Job: stop a slipping gear from unscrewing its own nut. The gear turns a crawler's camera head and is clamped on a spindle so that it slips when the head is knocked. A plate has to sit between the gear and the clamping spring and turn with the spindle.

Take the gear's rear face as zero. That face touches only outside a diameter of 32 mm; inside, it is relieved by 0.5 mm. The spindle is 20 mm in diameter with two flats 18 mm apart, which start 0.5 mm in front of zero and run to its end. The disc spring is 40 mm outside and pushes 530 N through its outer edge. Its nut has only a short thread, so keep the plate thin.

A pinion 19.2 mm in diameter runs 30.8 mm from the spindle's axis, and its teeth reach 1 mm behind zero. The chamber is sealed and greased, but the air can be damp. We need 120 a year.

Spring and gear press on almost the same ring, the spring's edge near a radius of 20 mm and the gear's face from 16 mm outward. The force passes nearly straight through, so 1 mm of sheet is enough and uses little thread.

The 40 mm outside matches the spring and leaves 1.2 mm to the pinion's teeth.

At a greased friction of 0.1 and a radius of 18 mm, the gear drags on the plate with 530 × 0.1 × 0.018 = 0.95 N m. Two flats in the hole take this to the spindle at a mean pressure of about 38 MPa. The hole is only 0.1 mm larger than the spindle, so the plate hardly rocks when the head reverses, and the nut feels no turning.

Laser-cut 304 from bright sheet needs no plating in damp air, and its rolled surface is the friction face.

CAD program (CadQuery, mm):

```python
"""Roll clutch plate."""

import cadquery as cq

SPINDLE_D = 20
ROLL_SPRING = (20.4, 40, 1)
SLIP_PLATE_T = 1
SPINDLE_AF = 18

d = ROLL_SPRING[1]
shaft = SPINDLE_D
flats = SPINDLE_AF
thick = SLIP_PLATE_T
play = 0.1

bore = (
    cq.Workplane("XY")
    .circle((shaft + play) / 2)
    .extrude(thick)
    .intersect(cq.Workplane("XY").rect(d, flats + play).extrude(thick))
)

disc = cq.Workplane("XY").circle(d / 2).extrude(thick).cut(bore)

result = disc
```
